- Right-hand long member, seen from the front, of a quadcopter's frame; it ties two arms, two leg ends and the bomb racks together.
- Datum: outer face at mid-height, y rearward from midway between the arms.
- Arm roots on the outer face at y = ±365, front 5 mm low, rear 5 mm high, each backed by a cross member. Four M8 on 56 × 40, two 8 mm pins 72 apart, one round and one diamond with 2.4 mm lands, and a 24 mm cable passage, centred 6 mm further out and tilted 16°, falling rearward.
- Peak lift per arm: 675 N, 781 mm outboard and 507 mm beyond the root.
- Leads of the arm locks' sensors: a 12 mm hole each, at (−315, −42) and (303, 0).
- Legs below: M6 pairs near y = −395, in clinch nuts pressed into 8.7 mm holes, and near 427.
- Racks at y = −236 and 191, centre tube at (−45, 17): M5 pairs 50 apart, leaning back 11°; racks also need an M16 × 1 connector.
- Folded-arm holders: M6 pairs at (−112, −30), (−106, −9), and at (112, 30), (106, 9).
- Decks and battery bay: M4, 20 mm inboard, between y = −405 and 490; power box below, at −345 and −200.
- Outdoors, wet; 300 a year.

Everything bolts to a side, a top or a bottom face, so a channel open to the inside serves all of it and leaves every nut within reach. It is extruded in 6061-T6, sawn to 950 mm, drilled in a jig and clear anodised.

The section is 120 mm high with 40 × 6 mm flanges and a 3 mm web. If all the weight sat at the middle, the arms would bend it by 675 × 0.872 = 589 N·m, or 19 MPa on 31,300 mm³.

The web can be thin because each root and cross member clamp it between them. The arm's twist is too much for the two pins alone: 342 N·m over 72 mm is 4.8 kN, or 198 MPa of bearing on the round pin's 8 × 3 mm, but 660 MPa on the diamond pin's 2.4 × 3 mm, far above the alloy's yield of 240 MPa. So the four M8 must be of class 8.8 and tightened to 25 N·m, about 16 kN each. Even at a friction of 0.1 they then hold 4 × 16 × 0.1 × 34.4 mm = 220 N·m, and leave the pins 122 N·m: 1.7 kN, or 235 MPa on the diamond pin, just below yield.

The 6 mm flanges give the M4 screws one and a half diameters of thread. Above the rear leg screws, 12 mm holes in the top flange let the key through.

The model, in FreeCAD:

```python
"""Side beam right. x = 0 is the middle of the frame, so the outer face lies at x = 220; y and z start at the brief's datum."""

import math
import FreeCAD as App
import Part
from FreeCAD import Vector

CLEAR = {3: 3.4, 4: 4.5, 5: 5.5, 6: 6.6, 8: 9, 10: 10.5}
PIN_TIGHT = 0.02
SLOPE = 11
BEAM_X, BEAM_TOP, BEAM_WEB, BEAM_FLANGE, BEAM_WIDE = 220, 60, 3, 6, 40
BEAM_FROM, BEAM_TO, FLANGE_X = -430, 520, 200
ROOT_Y, ROOT_Z, HINGE_LEAN = 365, 5, 5
BOLT_SHIFT = 6
BOLT_Y = 28
BOLT_Z = 20
LEAD_HOLE = 24
HALL_LEAD = (58, -22)
SENSOR_HOLE = 12
ROOT_DOWEL = 8
ROOT_DOWEL_Z = 36
DECK_SCREWS, BAY_SCREWS, REAR_SCREWS, BELLY_SCREWS = (-405, -250), (20, 124, 228), (310, 400, 490), (-345, -200)
LEG_SPLAY = 6.3
LEG = [(-403, 0), (-624, 362), (-470, 404.5), (-305, 324), (215, 428), (470, 647), (425, 0)]
LEG_SCREWS = {-1: (-8, 8), 1: (3, 9)}
LEG_NUT_HOLE = 8.7
ACCESS_HOLE = 12
SWEEP = 33
PIN_AT = (38, 44)
HOLDER_X = 272
HOLDER_SCREWS = (-46, -68)
STATIONS_Y = (-236, 191)
CENTRE_STATION = (-45, 17)
RIG_SCREW = 25
X, Y, Z = Vector(1, 0, 0), Vector(0, 1, 0), Vector(0, 0, 1)
SIDES = (1, -1)


def sin(degrees):
    return math.sin(math.radians(degrees))


def cos(degrees):
    return math.cos(math.radians(degrees))


def point(place, *xyz):
    return place.multVec(Vector(*xyz))


def way(place, *xyz):
    return place.Rotation.multVec(Vector(*xyz))


def turn(axis, degrees):
    return App.Placement(Vector(0, 0, 0), App.Rotation(axis, degrees))


def facing(at, out, x_dir):
    """A place whose z axis points along out."""
    return App.Placement(at, App.Rotation(x_dir, out.cross(x_dir), out, "ZXY"))


def grid(wide, high):
    return [(a * wide / 2, b * high / 2) for a in SIDES for b in SIDES]


def root_frame(end):
    """Cross member and fold pins of the front (-1) or rear (1) arms, on the frame."""
    return App.Placement(Vector(0, end * ROOT_Y, end * ROOT_Z), App.Rotation(X, -SLOPE - HINGE_LEAN))


def on_root(x, y):
    """A point of the arm, in the axes of its root."""
    return x * cos(SWEEP) + y * sin(SWEEP), y * cos(SWEEP) - x * sin(SWEEP)


HOLDER_OUT = on_root(*PIN_AT)[0] + PIN_AT[1]
HOLDER_ALONG = on_root(*PIN_AT)[1] + HOLDER_X - PIN_AT[0]


def holder_place(side, end):
    """The rear arm folds into a holder that reaches up, the front arm into one that reaches down."""
    at = Vector(side * (BEAM_X + HOLDER_OUT), -end * HOLDER_ALONG, 0)
    return root_frame(end) * facing(at, Y * (-side * end), X * side)


def station_place(side, y, z=0):
    """On the beam's outer face, level with the ground."""
    return App.Placement(Vector(side * BEAM_X, y, z), App.Rotation(X, -SLOPE)) * turn(Z, 90 - 90 * side)


def leg_plane(side):
    down = Vector(side * sin(LEG_SPLAY), 0, -cos(LEG_SPLAY))
    return facing(Vector(side * FLANGE_X, 0, -BEAM_TOP), Y.cross(down), Y)


def leg_axis(side, end):
    """The top of the front or rear leg, and the way up along it."""
    top, low = (LEG[0], LEG[1]) if end < 0 else (LEG[-1], LEG[-2])
    up = way(leg_plane(side), top[0] - low[0], top[1] - low[1], 0).normalize()
    return point(leg_plane(side), top[0], top[1], 0), up


def leg_mitre(end):
    return math.degrees(leg_axis(1, end)[1].getAngle(Z))


def leg_socket_place(side, end):
    at, up = leg_axis(side, end)
    return facing(at, up, Z.cross(up)) * turn(Z, 90)


def leg_socket_top(end):
    return turn(Y, leg_mitre(end))


def leg_screws(end, z=0):
    """On a socket's top face."""
    x, y = LEG_SCREWS[end]
    return [(x, side * y, z) for side in SIDES]


def leg_screws_on_frame(side, end):
    return [point(leg_socket_place(side, end) * leg_socket_top(end), *p) for p in leg_screws(end)]


def hole(at, along, d, deep):
    return Part.makeCylinder(d / 2, deep, at, along)


BEAM_SECTION = [(BEAM_X, -BEAM_TOP), (BEAM_X, BEAM_TOP), (BEAM_X - BEAM_WIDE, BEAM_TOP), (BEAM_X - BEAM_WIDE, BEAM_TOP - BEAM_FLANGE),
                (BEAM_X - BEAM_WEB, BEAM_TOP - BEAM_FLANGE), (BEAM_X - BEAM_WEB, BEAM_FLANGE - BEAM_TOP),
                (BEAM_X - BEAM_WIDE, BEAM_FLANGE - BEAM_TOP), (BEAM_X - BEAM_WIDE, -BEAM_TOP)]


def make_side_beam_right():
    corners = [Vector(x, BEAM_FROM, z) for x, z in BEAM_SECTION]
    section = Part.Face(Part.makePolygon(corners + corners[:1]))
    beam = section.extrude(Vector(0, BEAM_TO - BEAM_FROM, 0))
    holes = []
    for end in SIDES:
        centre = root_frame(end) * App.Placement(Vector(BEAM_X, end * BOLT_SHIFT, 0), App.Rotation())
        holes.append(hole(centre.Base, -X, LEAD_HOLE, BEAM_WEB))
        for y, z in grid(2 * BOLT_Y, 2 * BOLT_Z):
            holes.append(hole(point(centre, 0, y, z), -X, CLEAR[8], BEAM_WEB))
        for side in SIDES:
            holes.append(hole(point(centre, 0, 0, side * ROOT_DOWEL_Z), -X, ROOT_DOWEL + PIN_TIGHT, BEAM_WEB))
        holes.append(hole(point(root_frame(end), BEAM_X, -end * HALL_LEAD[0], HALL_LEAD[1]), -X, SENSOR_HOLE, BEAM_WEB))
        for y in HOLDER_SCREWS:
            holes.append(hole(point(holder_place(1, end), -HOLDER_OUT, y, 0), -X, CLEAR[6], BEAM_WEB))
    for at in leg_screws_on_frame(1, -1):
        holes.append(hole(at, Z, LEG_NUT_HOLE, BEAM_FLANGE))
    for at in leg_screws_on_frame(1, 1):
        holes.append(hole(at, Z, CLEAR[6], BEAM_FLANGE))
        holes.append(hole(Vector(at.x, at.y, BEAM_TOP), -Z, ACCESS_HOLE, BEAM_FLANGE))
    for place in [station_place(1, y) for y in STATIONS_Y] + [station_place(1, *CENTRE_STATION)]:
        for side in SIDES:
            holes.append(hole(point(place, 0, 0, side * RIG_SCREW), -X, CLEAR[5], BEAM_WEB))
    for y in STATIONS_Y:
        holes.append(hole(Vector(BEAM_X, y, 0), -X, 16, BEAM_WEB))  # M16 x 1 for the rack's socket
    for y in DECK_SCREWS + BAY_SCREWS + REAR_SCREWS:
        holes.append(hole(Vector(FLANGE_X, y, BEAM_TOP), -Z, 4, BEAM_FLANGE))
    for y in BELLY_SCREWS:
        holes.append(hole(Vector(FLANGE_X, y, -BEAM_TOP), Z, 4, BEAM_FLANGE))
    return beam.cut(holes)


result = make_side_beam_right()
Part.show(result)
```
